A toy robot's thigh is two halves joined on an upright seam. This is the half toward the body; it turns at the hip and carries the knee.

Heights are from the hip axis, sideways distances from the seam toward the body.

- Hip drum: 14.6 mm across, its face at 2.3 mm, with a 4.6 mm spigot. Two opposite tracks, radii 2.7 to 5.9 mm, 3 mm deep and 159 degrees long, must give 115 degrees of travel.
- A friction ring, 5 mm bore, presses on this half's seam face round the spigot.
- Outer half: hole 1.7 mm across, 2.6 mm deep, at -12.8 mm. It has the same stop tail at the knee, with boot ribs of its own, and takes half of the knee's load.
- Knee at -20 mm: 4.2 mm axle with a disc 8.6 x 1.2 mm centred on the seam, and a 6 mm bore ring beside it squeezed to 1.15 mm.
- Boot: socket of 6.75 mm radius, 5 mm deep sideways. Stop ribs at 3 to 4.2 mm sideways, 5.9 mm ahead of the knee and 1.9 mm behind, for 35 and -5 degrees.
- Load: 20 N on the foot, up to 37 mm from the knee and 57 mm from the hip. 100,000 a year.

Hip and knee axes are parallel, so one ABS moulding drawn along them forms both joints without a slide.

Beside the drum the piece is only a 2.3 mm plate, which widens to the full thigh 7.6 mm below the hip axis, clear of the drum. Two lugs of 159 - 115 = 44 degrees, 2 mm high, run in the tracks. At the stop, 20 N x 57 mm puts 133 N on each, 15 MPa in shear.

The knee is half a ball of 6.5 mm radius, cut off at 4.8 mm, with a seat for disc and ring. A tail 2.4 mm thick reaches 8.6 mm below the knee and meets the boot's ribs. Bent to 35 degrees it takes about 48 N square to its face, 3.2 mm beyond the ball: 154 / 4.4 mm³ = 35 MPa. That is the weakest place here and should be tested first.

A 1.6 mm peg locates the outer half, which is bonded on.

The part in build123d (millimetres):

```python
"""Thigh inner. It turns on the drum's spigot, and its lugs run in the drum's tracks."""

import math
from build123d import *

DRAFT = 1.0
CORE_DRAFT = 0.7
BOSS_D = 4.6
PLAY = 0.1
CORD = 1.5
RINGS = {"neck": (14, 0.25), "shoulder": (6, 0.35), "lift": (4, 0.35), "swivel": (2, 0.35), "elbow": (4, 0.3), "hip": (5, 0.35), "knee": (6, 0.35)}
ROOM = {name: CORD - squeeze for name, (_, squeeze) in RINGS.items()}
DOWEL_D = 1.6
LEG_X, HIP_Z, KNEE_Z = 20, 51, 31
DRUM_X = (12.3, 17.7)
SPIGOT_R = BOSS_D / 2
TRACK_R, HIP_LUG_ARC, HIP_LUG_H = (2.7, 5.9), 44, 2
THIGH = [(0, 7.2), (2.5, 6.95), (4.9, 6.1), (6.4, 4.4)]
THIGH_HEM = 12
THIGH_END = 15.6
SHELF = 7.6
KNEE_R = 6.5
KNEE_HALF = 4.8
THIGH_ROOM = (-5.4, -8.9)
THIGH_DOWEL_Z = -12.8
TAIL_R = 8.6
TAIL_W = 2.4
AXLE_R = 2.1
AXLE_DISC = (4.3, 1.2)
OUTWARD = Rot(0, 90, 0)  # turns +z to +x


def across(depth):
    """The sketch plane at that depth: its x and y are the piece's x and z."""
    return Plane.XZ.offset(depth)


def pairs(places):
    return [(side * x, z) for x, z in places for side in (1, -1)]


def post(x, z, d, near, far, draft=CORE_DRAFT):
    """A boss, peg or hole from depth near to far, d across at near; a negative draft narrows it."""
    grown = (far - near) * math.tan(math.radians(draft))
    start = Plane((x, -near, z), x_dir=(0.6, 0, 0.8), z_dir=(0, -1, 0))
    return Solid.make_cone(d / 2, d / 2 + grown, far - near, start) if draft else Solid.make_cylinder(d / 2, far - near, start)


def drafted(sketch, near, far, draft):
    """A sketch drawn out from depth near to far, widening by the draft."""
    face = across(near) * sketch.face()
    return Solid.extrude_taper(face, (0, near - far, 0), -draft) if draft else Solid.extrude(face, (0, near - far, 0))


def wedge(points, near, far, draft=CORE_DRAFT):
    with BuildSketch() as sketch:
        Polygon(*points, align=None)
    return drafted(sketch.sketch, near, far, draft)


def rib(x0, x1, z0, z1, near, far, draft=CORE_DRAFT):
    return wedge([(x0, z0), (x1, z0), (x1, z1), (x0, z1)], near, far, draft)


def turned(*profile):
    """A body of revolution about z, from (radius, z) points that start and end on the axis."""
    with BuildPart() as body:
        with BuildSketch(Plane.XZ):
            Polygon(*profile, align=None)
        revolve(axis=Axis.Z)
    return body.solid()


def rod(r, z0, z1):
    return Solid.make_cylinder(r, z1 - z0, Plane.XY.offset(z0))


def ring_seat(name):
    """The radius that clears a ring which is squeezed end-on, and the height that it is squeezed to."""
    return RINGS[name][0] / 2 + CORD + PLAY, ROOM[name]


def track_sectors(inner, outer, start, arc):
    """Two opposite sectors round the hip, from that many degrees ahead of plumb."""
    with BuildSketch() as sectors:
        with PolarLocations(0, 2, start_angle=-90 - start - arc):
            Circle(outer, arc_size=arc, align=None)
        Circle(inner, mode=Mode.SUBTRACT)
    return sectors.sketch


def thigh_section(size=1.0):
    with BuildSketch() as section:
        with BuildLine():
            front = Spline(*[(x * size, y * size) for x, y in THIGH], tangents=[(1, -0.03), (0.3, -1)])
            Polyline(front @ 1, (THIGH[-1][0] * size, 0), (0, 0), front @ 0)
        make_face()
    return section.face()


def thigh_room(top):
    """The hollow of a thigh's half, along x from the seam, round the dowel's boss; and the seat of the knee's disc and ring."""
    knee, (r, squeezed) = KNEE_Z - HIP_Z, ring_seat("knee")
    return [Rot(0, 0, 90) * room for room in (
        *(wedge(pairs([(4.4, top)]) + [(-4.4, -THIGH_HEM + 1), (-4, knee + r + 1), (4, knee + r + 1), (4.4, -THIGH_HEM + 1)], -1, 3, -DRAFT) - post(0, THIGH_DOWEL_Z, BOSS_D - 0.4, -2, 5)).solids(),
        post(0, knee, 2 * r, -1, AXLE_DISC[1] / 2 + squeezed, 0))]


def thigh_half():
    """The hip head, the stepped thigh, and the knee's ball with its stop tail, outward of the seam."""
    knee = KNEE_Z - HIP_Z
    with BuildPart() as step:
        loft([Pos(0, 0, -8) * thigh_section(0.95), Pos(0, 0, -THIGH_END - 0.5) * thigh_section(0.86)])
        add(OUTWARD * turned((0, 0), (THIGH_END, 0), (THIGH_END - 0.15, 8), (0, 8)), mode=Mode.INTERSECT)
    with BuildPart() as half:
        extrude(thigh_section(), amount=THIGH_HEM + 1, dir=(0, 0, -1))
        revolve(thigh_section(), axis=Axis.X, revolution_arc=90)
        add(OUTWARD * turned((0, 0), (THIGH_HEM, 0), (THIGH_HEM - 0.15, 8), (0, 8)), mode=Mode.INTERSECT)
        add(step.part)
        mirror(about=Plane.XZ)
        add(Pos(0, 0, knee) * OUTWARD * Solid.make_sphere(KNEE_R) & rib(0, KNEE_HALF, -30, 0, -9, 9, 0))
        add(Rot(0, 0, 90) * rib(-TAIL_W / 2, TAIL_W / 2, knee - TAIL_R, knee - 4, 0, KNEE_HALF - 0.2, -0.6))
        add(Pos(0, 0, knee) * OUTWARD * rod(AXLE_R + PLAY, -1, 8), mode=Mode.SUBTRACT)
    return half.part


face, lugs = LEG_X - DRUM_X[1], track_sectors(TRACK_R[0] + 0.25, TRACK_R[1] - 0.25, -HIP_LUG_ARC / 2, HIP_LUG_ARC)
with BuildPart() as half:
    add(thigh_half())
    add([*thigh_room(THIGH_ROOM[1]), Rot(0, 0, 90) * rib(-9, 9, -SHELF, 9, face, 9, DRAFT)], mode=Mode.SUBTRACT)
    extrude(Plane.YZ.offset(face - 0.3) * lugs, amount=HIP_LUG_H + 0.3, dir=(1, 0, 0))
    add(Pos(0, 0, THIGH_DOWEL_Z) * OUTWARD * rod(DOWEL_D / 2, -2.2, 0))
    add(OUTWARD * turned((0, -1), (SPIGOT_R + 0.1, -1), (SPIGOT_R + 0.1, face - 0.3), (SPIGOT_R + 0.35, face), (0, face)), mode=Mode.SUBTRACT)
    mirror(about=Plane.YZ, mode=Mode.REPLACE)

result = half.part
```
